- Two jobs in an air cylinder: it clamps the piston group on the rod, and it is the plunger that enters the rear cap's lip seal to trap air over at least the last 18 mm of travel.
- Datum: the rear face of a steel washer with an 11.2 mm hole. The rod's M10 x 1 stud stands 13.5 mm out of it.
- Tightened to 20 N m from the rear end, which gives about 10 kN. It must come off for service.
- With the rod drawn in, the seal's lip lies 5.7 mm behind the datum; it is 19.2 mm across when free and wants about 0.4 mm of grip all round. The passage behind is 22.5 mm wide up to 31 mm from the datum.
- Trapped air must not escape along the stud's thread.
- Enters the seal at up to 1 m/s.
- 10,000 a year.

A nut under 10 kN wants steel threads, and a plunger wants a smooth round outside. Free-cutting steel gives both from one bar; zinc plating protects it.

The outside is 20 mm across and 27 mm long, 4 mm short of the passage's end. Its last 3 mm taper at 20° to 17.8 mm, so the nose enters the 19.2 mm lip without striking it. The seal grips it for 19.4 mm of travel.

The M10 x 1 thread is tapped 15 mm deep from the washer's side, 1.5 mm more than the stud needs. In the other end a hexagon for a 10 mm key is broached 6 mm deep, inside the nose, so no spanner flats spoil the sealing face. A 10.3 mm pilot bore, 7.5 mm deep, leaves room for the broach's chips.

The two holes don't meet. About 1.4 mm of steel stays between them and closes the path along the thread.

The model, in CadQuery:

```python
"""Coupling. The nut of the piston group and the rear cushion boss. A wall between thread and socket keeps the cushion's air in."""

import math
import cadquery as cq

BREAK = 0.3
LEAD_ANGLE = 20  # lead-in for seals
CARBIDE_POINT = 140
STUD_THREAD = 10
STUD_CORE = 9
CUSHION_D, CUSHION_LENGTH, CUSHION_TAPER, CUSHION_ANGLE = 20, 27, 3, LEAD_ANGLE
COUPLING_AF, COUPLING_SOCKET, COUPLING_PILOT_D, COUPLING_PILOT = 10.1, 6, 10.3, 7.5  # across flats as ISO 4762 has it for a key of 10
COUPLING_TAP_DEPTH, COUPLING_CORE_DEPTH = 15, 16.5


def rise(length, angle):
    return length * math.tan(math.radians(angle))


def point_length(d, point):
    """The height of a drill's cone."""
    return rise(d / 2, 90 - point / 2)


def drilled(d, depth, point):
    """The end of a drilled hole's outline."""
    return [(d / 2, depth), (0, depth + point_length(d, point))]


CUSHION_OUTLINE = [(CUSHION_D / 2 - rise(CUSHION_TAPER, CUSHION_ANGLE), CUSHION_LENGTH), (CUSHION_D / 2, CUSHION_LENGTH - CUSHION_TAPER), (CUSHION_D / 2, 0)]

pilot_floor = CUSHION_LENGTH - COUPLING_PILOT
inside = [(STUD_THREAD / 2 + BREAK, 0), (STUD_THREAD / 2, BREAK), (STUD_THREAD / 2, COUPLING_TAP_DEPTH), (STUD_CORE / 2, COUPLING_TAP_DEPTH),
          *drilled(STUD_CORE, COUPLING_CORE_DEPTH, CARBIDE_POINT), (0, pilot_floor), (COUPLING_PILOT_D / 2, pilot_floor), (COUPLING_PILOT_D / 2, CUSHION_LENGTH)]

socket = (
    cq.Workplane("XY", origin=(0, 0, CUSHION_LENGTH))
    .polygon(6, COUPLING_AF / math.cos(math.pi / 6))
    .extrude(-COUPLING_SOCKET)
)
coupling = (
    cq.Workplane("XZ")
    .polyline(CUSHION_OUTLINE + inside)
    .close()
    .revolve(360, (0, 0, 0), (0, 1, 0))
    .cut(socket)
)

result = coupling
```
